A car-charging connector has a thumb button that ends the charge by pressing a small switch. We need the piece between the button's stem and the switch plunger.

Heights are from the plunger's top at rest, upwards on the common centre line:
- The plunger is 3.5 mm across, clicks at 5 N and moves 0.25 mm.
- The polycarbonate stem is 2.4 mm across and ends at 2.5 mm.
- A rubber dome grips the stem. Its underside is at 3.9 mm, and it is 11.7 mm wide inside.

Keep 0.5 mm free above the plunger. The button travels 1.3 mm before its skirt lands on a rubber mat. Your part must work the switch within that travel, then take up the remaining 0.55 mm, so that the mat shares a hard thumb's force with the switch. The whole press stays under 10 N, dome included.

The part goes on from below, once the dome is in place. It works in a sealed handle from −25 to +40 °C. We build 20,000 connectors a year, with one in each.

The button moves 1.3 mm, but free play and switch use only 0.75 mm. A rigid piece would stop on the switch there, and the skirt would never land to share the thumb's force. So this is a soft cap, pressed in silicone, which stays elastic at −25 °C.

Its solid end is 2 mm thick, so giving 0.55 mm squeezes it by 0.55 / 2 = 28%. It must also pass on 5 N before it has given that much, or the skirt lands before the click. That needs at least 5 / 0.55 = 9 N/mm; the silicone's hardness is to be settled by test against this and the 10 N limit.

The end face is 4.0 mm across and covers the 3.5 mm plunger even 0.25 mm off centre.

A blind bore, 2.1 mm across and 1.4 mm deep, stretches about 16% over the stem. That grip is enough without glue, as the switch only pushes the cap further on. The cap's mouth reaches just to the dome. The outside tapers by 3° towards the closed end, to leave the mould easily.

The part in FreeCAD (millimetres):

```python
"""Button tip. Upright as in the brief, but z = 0 is the closed end's face, 0.5 above the plunger's top at rest."""

import FreeCAD as App
import Part
from FreeCAD import Vector
from math import radians, tan

DRAFT = 0.6
TIP_T = 2
STEM_D = 2.5


def peg(d, z0, z1, draft=DRAFT):
    """Round, d across at z0, drafted toward z1."""
    h = abs(z1 - z0)
    return Part.makeCone(d / 2, d / 2 - h * tan(radians(draft)), h, Vector(0, 0, z0), Vector(0, 0, z1 - z0))


tip = peg(4.4, TIP_T + 1.4, 0, 3)
result = tip.cut(peg(STEM_D - 0.4, TIP_T + 1.4, TIP_T))
Part.show(result)
```
